A drone's hollow front arm is open underneath. Your part closes it and holds the nose off the ground.

Datum: the arm's hinge axis, x along the arm, z = 0 at the hinge ledge. The ground is at z -33.3. The arm's lower edge is at z 1.3 near the hinge, falls to about -1.7 at x 25 and rises to 0.1 from x 66 outwards. The beam is about 10 mm wide. It ends in a round pod centred on the motor's axis at x 75.7, at its rim 8.9 mm in radius outside and 7.8 mm inside, with a disc of 10.4 mm radius round x 79.2.

The arm has bosses with 1.1 mm pilot holes at x 24, 44 and 63 near its centre line, at y 0.8, 0.6 and 0.4, which end at z -0.1, 0.5 and 1.4, and two more at x 80.4, y ±5.1, which end at z 0.1. Two ribs across the pod, at x 76 to 77.1 and from y ±2.6 to ±8.1, end at z 0.1 too. Three motor wires lie above your part, and the first 4 mm from the hinge must stay free for them.

A bad landing puts 9 N on the ground contact, sideways at worst. Expect grass and hard floors. Make 100,000 a year.

One ABS moulding does both jobs: a 1.1 mm plate that follows the arm's underside, and a leg 32 mm long. A separate leg would need its own joint where the bending is greatest.

The leg tapers from 7.6 x 6.4 mm at the root to 3.6 x 3.2 mm at the ground, because the bending moment falls the same way. It is cored from above and leaves walls of about 1.1 mm, so down to the foot it cools with the plate and does not sink. The last 4 mm above the ground are solid, up to 4.1 x 3.6 mm. They may sink a little, which does the leg no harm, but the cooling time must be set by them and not by the plate. At the root 9 N × 32 mm / 40 mm³ gives 7 MPa. A sharp corner between leg and pad would about triple that, to 21 MPa: ABS bears it once, yet may crack after many hard landings. So this corner is rounded by 0.4 mm. The round still about doubles the 7 MPa, to 14 MPa, but that is only a third of ABS's strength of some 40 MPa, low enough for thousands of landings. The screw heads beside the leg leave 0.55 mm, so 0.15 mm stays free.

Two screws stand beside the leg, in a pad 1.4 mm thick, and carry that moment straight into the arm. They stand in one line across the arm, so against a push along it the pad also bears on the two ribs behind the leg and on the pod's wall in front of it. Three more hold the plate along the beam, with their heads sunk in wells of 2.9 mm. Two small pegs centre the plate in the pod. The plate starts 4 mm from the hinge axis to leave the wires their way out.

The part in FreeCAD (millimetres):

```python
"""Front cover left."""

import math
import FreeCAD as App
import Part
from FreeCAD import Vector

SIDES = (-1, 1)  # left, right
WALL = 1.2  # under the heads of the screws along the beam
THIN = 1.1  # this plate and the arm's walls
DRAFT = 1.0
PLAY = 0.2
SMALL_CLEAR = 1.6
SMALL_WELL = 2.9
FLANGE_Z = 6.8
COVER_START = 4.0
POD_R, ARM_LOW, ARM_HIGH = 8.8, -7, 12
PIVOT, MOTOR = Vector(23.4, -22, 33.3), Vector(85, -66, 41)
LENGTH = math.hypot(MOTOR.x - PIVOT.x, MOTOR.y - PIVOT.y)
SEAT = MOTOR.z - PIVOT.z
POD_FLOOR = -1.0
PLAN = [(0, 0, 5.1, 4.8), (4, 0, 5.1, 4.8), (13, -0.6, 5.3, 3.9), (LENGTH, 0, 5.3, 3.9)]  # x, centre, half widths low and high
BELLY = [(-8, PLAY), (11, PLAY), (25, -2.8), (LENGTH - POD_R - 1, POD_FLOOR), (LENGTH + 40, POD_FLOOR)]
SCREWS = (24, 44, 63)
GUARD_OFFSET = 3.5
GUARD_R = 10.4
LEG_OFFSET, LEG_TOP, LEG_TIP = 5.3, (7.6, 6.4), (3.6, 3.2)
LEG_SCREW, LEG_PAD_T = (4.7, 5.1), 1.4  # a screw on each side of the leg, from the motor's axis; the plate that it clamps
LEG_ROUND = 0.4  # where the leg meets the pad; the screw heads leave 0.55


def lean(height, draft=DRAFT):
    return abs(height) * math.tan(math.radians(draft))


def side_face(profile, y=0):
    """A face from corner points (x, z), upright at y."""
    points = [Vector(x, y, z) for x, z in profile]
    return Part.Face(Part.makePolygon(points + points[:1]))


def post(x, y, d, z0, z1, draft=DRAFT):
    """A round post or hole, d across at z0; it narrows towards z1 by the draft."""
    base, way, height = Vector(x, y, z0), Vector(0, 0, math.copysign(1, z1 - z0)), abs(z1 - z0)
    if draft == 0:
        return Part.makeCylinder(d / 2, height, base, way)
    return Part.makeCone(d / 2, d / 2 - lean(height, draft), height, base, way)


def along(line, at):
    """The height of a broken line (place, height) at a place."""
    a, b = next(((a, b) for a, b in zip(line, line[1:]) if at <= b[0]), line[-2:])
    return a[1] + (b[1] - a[1]) * (at - a[0]) / (b[0] - a[0])


def polar(radius, angle, x=0, y=0):
    return x + radius * math.cos(math.radians(angle)), y + radius * math.sin(math.radians(angle))


def arm_plan(z, column):
    """The beam's outline at a height, with the half widths from a column of the plan."""
    points = [Vector(row[0], row[1] - row[column], z) for row in PLAN]
    points += [Vector(row[0], row[1] + row[column], z) for row in reversed(PLAN)]
    return Part.makePolygon(points + points[:1])


def arm_belly(up=0.0):
    """The arm's underside in side view, or a line so far above it."""
    return [(x + up / 4, z + up) for x, z in BELLY]


def arm_centre(x):
    return along([row[:2] for row in PLAN], x)


def cover_boss_top(x):
    return along(BELLY, x) + 2.5


def leg_section(size, z, skin=0.0):
    """The leg's outline at a height, a rectangle with round corners."""
    radius = max(1.2 - skin, 0.4)
    dx, dy = size[0] / 2 - skin - radius, size[1] / 2 - skin - radius
    arcs = []
    for sx, sy, start in ((-1, -1, 180), (1, -1, 270), (1, 1, 0), (-1, 1, 90)):
        x, y = LENGTH + LEG_OFFSET + sx * dx, sy * dy
        arcs.append([Vector(*polar(radius, start + turn, x, y), z) for turn in (0, 45, 90)])
    edges = []
    for arc, following in zip(arcs, arcs[1:] + arcs[:1]):
        edges.append(Part.Arc(*arc).toShape())
        edges.append(Part.LineSegment(arc[2], following[0]).toShape())
    return Part.Wire(edges)


# The plate that closes the arm from below; it carries the leg.
beam = Part.makeLoft([arm_plan(ARM_LOW, 2), arm_plan(ARM_HIGH, 3)], True, True)
pod = post(LENGTH, 0, 2 * POD_R, SEAT, ARM_LOW, -DRAFT)
layer = side_face(arm_belly() + arm_belly(THIN)[::-1], -120).extrude(Vector(0, 240, 0))
cover = beam.fuse(pod).common(layer)
cover = cover.cut(Part.makeBox(COVER_START + 9, 18, FLANGE_Z - ARM_LOW, Vector(-9, -9, ARM_LOW)))
cover = cover.removeSplitter()

top, bottom = POD_FLOOR + THIN, POD_FLOOR + THIN - LEG_PAD_T
guard = side_face([(0, top), (GUARD_R + 0.05, top), (GUARD_R + 0.05, POD_FLOOR), (GUARD_R - 0.5, bottom), (0, bottom)])
guard = guard.revolve(Vector(0, 0, 0), Vector(0, 0, 1), 360)
guard.translate(Vector(LENGTH + GUARD_OFFSET, 0, 0))
cover = cover.fuse(guard).removeSplitter()
leg = Part.makeLoft([leg_section(LEG_TOP, POD_FLOOR), leg_section(LEG_TIP, -PIVOT.z)], True, True)
cover = cover.fuse(leg).removeSplitter()

# the corner round the leg's root, where the bending is greatest
root = [e for e in cover.Edges
        if e.Length < 10 and e.CenterOfMass.x > LENGTH and abs(e.CenterOfMass.z - bottom) < 0.01]
cover = cover.makeFillet(LEG_ROUND, root)

leg_core = Part.makeLoft([leg_section(LEG_TOP, POD_FLOOR + THIN, THIN - 0.05),
                          leg_section(LEG_TIP, 4 - PIVOT.z, THIN - 0.2)], True, True)
cover = cover.cut(leg_core)
for side in SIDES:
    cover = cover.cut(post(LENGTH + LEG_SCREW[0], side * LEG_SCREW[1], SMALL_CLEAR, POD_FLOOR - 1, POD_FLOOR + THIN, 0))

for angle in (-120, 120):  # pegs that centre it in the pod
    peg = post(*polar(POD_R - THIN - 0.65, angle, LENGTH), 1.3, POD_FLOOR + THIN, POD_FLOOR + THIN + 1.2, 0)
    cover = cover.fuse(peg)

for x in SCREWS:
    y, top = arm_centre(x) - 0.3, cover_boss_top(x)
    cover = cover.fuse(post(x, y, SMALL_WELL + 1.9, top - 2, top)).removeSplitter()
    cover = cover.cut(post(x, y, SMALL_CLEAR, top - 4, top, 0))
    cover = cover.cut(post(x, y, SMALL_WELL, top - WALL, top - 4, -DRAFT))

result = cover.removeSplitter().mirror(Vector(0, 0, 0), Vector(0, 1, 0))
Part.show(result)
```
